A sealed switch on a welding line has a red and a green lamp inside, and the fitter must see them from above or from either side. The part that lets the light out fills a notch in the switch's plastic case. The notch runs right across the case, 7.1 mm long at its floor and 3 mm deep from the top, where the case is 8.2 to 8.3 mm wide and hollow over the middle 6.3 mm. The lamps' circuit board stands on edge in that hollow, and its upper edge comes to 1.1 mm below the case's top. The joint has to be watertight to IP67 and stand spatter; 8,000 a year.

Light has to leave on three sides, so the window is an arch: a roof and two legs in one clear piece. A flat pane would show the lamps from above only. Polycarbonate is tough and clear, and a V0 grade suits the spatter.

Roof and legs are all 1 mm thick. That leaves 0.1 mm over the board's edge, and the legs stand on the case's walls without closing the hollow. The even thickness also moulds without sink marks.

The arch is 7 mm long, which leaves a thin gap for glue at each end, and 8.3 mm wide at its feet. Its sides lean in by 0.06 mm to follow the case's draft, so it ends flush. The upper outside edges are rounded to 0.4 mm. It is gated at the foot of one leg, where the mark is hidden in the glued joint.

CAD program (CadQuery, mm):

```python
"""Lamp window, drawn in its place in the case. The origin is the middle of the lower edge of the case's front end;
y points up, with the case's top at y = 14, and z runs along the case."""

import cadquery as cq

CASE_W = 8.5
CASE_H = 14
CASE_WALL = 1
WINDOW_Z, WINDOW_L, WINDOW_H = 7.6, 7, 3

half, top = CASE_W / 2 - 0.1, CASE_H
low = top - WINDOW_H
arch = [(-half, low), (-half + CASE_WALL, low), (-half + CASE_WALL + 0.05, top - CASE_WALL), (half - CASE_WALL - 0.05, top - CASE_WALL),
        (half - CASE_WALL, low), (half, low), (half - 0.06, top), (-half + 0.06, top)]
window = (
    cq.Workplane("XY", origin=(0, 0, WINDOW_Z))
    .polyline(arch)
    .close()
    .extrude(WINDOW_L)
)
window = window.edges("|Z").filter(lambda e: abs(e.Center().y - (top - CASE_WALL)) < 0.01).fillet(0.3)
window = window.faces(">Y").edges("|Z").fillet(0.4)

result = window
```
